This is the upright pivot that joins a caster's plastic fork to the chassis of an 11 kg robotic mower. Take the underside of the fork's crown as zero. The fork has a 7.94 mm bore from 0 to 16 mm and must not turn on the pivot. Plain bearings with 8.15 mm bores run from 16 to 54 mm, and a standard DIN 6799 clip has to hold the assembly above them. The wheel's axle is 44 mm below zero and 28 mm behind the pivot. It carries 54 N upward, and 95 N rearward when the wheel jams on a kerb. Mud and rain reach it. 60,000 a year.

Bending at the top of the fork decides the diameter. The kerb case gives 95 × 60 + 54 × 28 = 7,200 N mm. On an 8 mm round that is 7,200 / 50 = 143 MPa. Boron bolt steel hardened to 30 HRC has a tensile strength around 950 MPa, which leaves room for harder knocks.

A headed pin suits cold heading, with almost no waste at this volume. The 13 mm head, 2.5 mm thick, bears under the crown, so the fork can't drop off. The part inside the fork is knurled and pressed in, which stops it turning. A plain 8 mm round there would be only 0.06 mm over the bore, and the plastic's grip on it would slacken as it creeps. The straight knurl has 40 teeth and is 8.3 mm across its crests, so they bite 0.18 mm into the bore's wall. It runs from 2 to 14 mm, which stays clear of the bearings, and its bevelled ends ease it in.

The clip's groove is 7 mm across and starts at 54.4 mm, leaving 0.4 mm of end play over the bearings. Beyond the clip the pin runs on for 2 mm, as a shoulder with a chamfered tip for entry. Zinc plating slows the rust.

The model, in CadQuery:

```python
"""Caster stem, with a straight knurl that keys it in the fork."""

import cadquery as cq

RIM_Z = 136
BUSH_FLANGE = (20, 2)
STEM_D = 8
CROWN_Z = 84
STEM_HEAD = (13, 2.5)
STEM_CLIP = (7, 14, 0.9)
CLIP_PLAY = 0.05
TIP = 2
KNURL_D, KNURL_DEEP, KNURL_TEETH, KNURL_Z = 8.3, 0.3, 40, (2, 14)  # rolled up from the 8 mm round
STEM_GROOVE = RIM_Z + BUSH_FLANGE[1] - CROWN_Z + 0.4


def pin_profile(d, head, groove_z, clip):
    end = groove_z + clip[2] + TIP
    return [(0, -head[1]), (head[0] / 2 - 0.4, -head[1]), (head[0] / 2, 0.4 - head[1]), (head[0] / 2, 0), (d / 2, 0), (d / 2, end - 0.6), (d / 2 - 0.6, end), (0, end)]


d = STEM_D
head = STEM_HEAD
groove_z = STEM_GROOVE
clip = STEM_CLIP
crest, root = KNURL_D / 2, KNURL_D / 2 - KNURL_DEEP
start, end = KNURL_Z
mouth = KNURL_DEEP + 0.01  # the grooves are cut from just outside the crests

pin = (
    cq.Workplane("XZ")
    .polyline(pin_profile(d, head, groove_z, clip))
    .close()
    .revolve(360, (0, 0), (0, 1))
)
knurl = (
    cq.Workplane("XZ")
    .polyline([(root, start), (crest, start + KNURL_DEEP), (crest, end - KNURL_DEEP), (root, end)])
    .close()
    .revolve(360, (0, 0), (0, 1))
)
clip_groove = (
    cq.Workplane("XZ")
    .polyline([
        (clip[0] / 2, groove_z),
        (clip[0] / 2 + d, groove_z),
        (clip[0] / 2 + d, groove_z + clip[2] + CLIP_PLAY),
        (clip[0] / 2, groove_z + clip[2] + CLIP_PLAY),
    ])
    .close()
    .revolve(360, (0, 0), (0, 1))
)

# The grooves between the knurl's teeth
groove = (
    cq.Workplane("XY", origin=(0, 0, start))
    .polyline([(root, 0), (root + mouth, -mouth), (root + mouth, mouth)])
    .close()
    .extrude(end - start)
    .val()
)
grooves = (
    cq.Workplane("XY")
    .polarArray(0, 0, 360, KNURL_TEETH)
    .eachpoint(lambda loc: groove.moved(loc))
)

result = pin.union(knurl).cut(clip_groove).cut(grooves)
```
